Please design the left half of the skirt under a robot vacuum's bumper. It closes the gap to the chassis and moves with the bumper, 4 mm rearward.

Datum: the robot's upright axis and the floor; angles run from the nose toward the left.
- Bumper: lower edge 25.5 mm high, outside radius 153.3. Columns at radius 150, at 9°, 46° and 89°, are bored 1.75 mm, 8.5 deep.
- Chassis ledge: radius 147, from 20.1 to 23 mm high, cut away 12 mm wide at each column, to 8 mm behind it, and for 21.5 mm to either side of the middle of each sensor housing.
- Edge of the belly, level with the skirt: radius 143.6 about a point 1.9 mm behind the axis.
- Sensor housings in the belly: one on the nose line reaches 143.7 mm out, one at 54° reaches 144.7. Each is 14.4 mm to either side.
- The right half meets it at the nose. The bumper ends 6.5 mm behind the axis.

Stay 15 mm above the floor. Knocks reach 25 N. Yearly need: 60,000.

The skirt is an angle section in moulded ABS: a 2 mm wall that continues the bumper's face, and a 1.8 mm lip that turns inward at the bottom, 18 mm above the floor.

The lip reaches in to radius 146.5 mm and passes 0.3 mm under the chassis ledge, so most of the gap is covered, at rest and in a knock. The wall stands just over 4 mm outside the ledge, enough for the travel. The lip is cut back to about 148 mm from the axis at the two sensor housings, which it would otherwise strike. In front of them the ledge is missing too, so 4.4 mm stays open at the nose and 3.1 mm at 54°. Just beside the housings the lip's cuts run on and only the belly's edge stands behind them, so about 7 mm stays open at the nose and 6 mm at 54°.

Three 6.2 mm bosses stand under the bumper's columns. Each has a 2.4 mm hole for a thread-forming screw, with the head sunk 2.4 mm into the underside.

The lower outer edge is rounded by 1.5 mm. Both ends lean by 3°, so that the mould's halves shut without rubbing.

The part in CadQuery (millimetres):

```python
"""Left bumper rim. The nose points to -y and the robot's left is +x; the floor lies at z = 24."""

from math import cos, radians, sin, tan
import cadquery as cq

WALL = 2
DRAFT = 0.6
SHUT = 3
SMALL_COVE = 0.8
SMALL = 2.2  # thread-forming screws
CLEAR = {SMALL: 2.4}
BUMPER_END = 6.5
BUMPER_R = 153.3
SKIRT_Z = 42
BUMPER_Z = 49.5
RIM_SCREW_R, RIM_SCREWS = 150, (9, 46, 89)
RIM_R = 146.5
PODS = [(138, 0, 40.5), (139, 54, 40), (139, -54, 40)]


def polar(r, angle):
    """A point r from the robot's axis, at an angle from the nose toward the left."""
    return r * sin(radians(angle)), -r * cos(radians(angle))


def block(x0, x1, y0, y1, z0, z1, r):
    """A box between the given limits, with its upright edges rounded."""
    return (
        cq.Workplane("XY")
        .box(x1 - x0, y1 - y0, z1 - z0, centered=False)
        .edges("|Z")
        .fillet(r)
        .translate((x0, y0, z0))
    )


def peg(at, z0, z1, d, angle=DRAFT):
    """A round post or hole of diameter d at z0, which narrows toward z1."""
    end = d / 2 - abs(z1 - z0) * tan(radians(angle))
    return cq.Solid.makeCone(d / 2, end, abs(z1 - z0), cq.Vector(*at, z0), cq.Vector(0, 0, z1 - z0))


def rim_span():
    """From the seam at the nose to the bumper's end; both ends lean by the shut-off angle"""
    x0, x1, y0, y1 = 0.05, 200, -200, BUMPER_END + 0.05
    return (
        cq.Workplane("XY", origin=(0, 0, BUMPER_Z + 1))
        .center((x0 + x1) / 2, (y0 + y1) / 2)
        .rect(x1 - x0, y1 - y0)
        .extrude(40 - (BUMPER_Z + 1), taper=SHUT)
    )


def make_bumper_rim():
    screws = [polar(RIM_SCREW_R, angle) for angle in RIM_SCREWS]
    foot_r = BUMPER_R - 0.2
    cove_r = BUMPER_R - WALL - 0.1

    rim = (
        cq.Workplane("XZ")
        .polyline([
            (RIM_R, SKIRT_Z),
            (foot_r, SKIRT_Z),
            (BUMPER_R, BUMPER_Z),
            (BUMPER_R - WALL, BUMPER_Z),
            (cove_r, SKIRT_Z + 1.8),
            (RIM_R, SKIRT_Z + 1.8),
        ])
        .close()
        .revolve(96, (0, 0, 0), (0, 1, 0))
        .rotate((0, 0, 0), (0, 0, 1), -91)
    )
    rim = rim.edges("%CIRCLE").filter(lambda e: abs(e.radius() - foot_r) < 0.01).fillet(1.5)
    rim = (
        rim.edges("%CIRCLE")
        .filter(lambda e: abs(e.radius() - cove_r) < 0.01 and abs(e.Center().z - SKIRT_Z - 1.8) < 0.01)
        .fillet(SMALL_COVE)
    )

    for at in screws:
        rim = rim.union(cq.Workplane(obj=peg(at, SKIRT_Z + 1, BUMPER_Z, 6.2)))
    rim = rim.intersect(rim_span())

    # room for the cliff sensors
    rim = rim.cut(block(-5, 17, -148.1, -130, 40, 46, 2))
    rim = rim.cut(block(-18.5, 16, -147.8, -130, 40, 46, 2).rotate((0, 0, 0), (0, 0, 1), PODS[1][1]))

    for at in screws:
        rim = rim.cut(cq.Workplane(obj=peg(at, SKIRT_Z + 2.4, 40, 4.4, -DRAFT)))
    holes = cq.Workplane("XY", origin=(0, 0, 40)).pushPoints(screws).circle(CLEAR[SMALL] / 2).extrude(11)
    return rim.cut(holes)


result = make_bumper_rim()
```
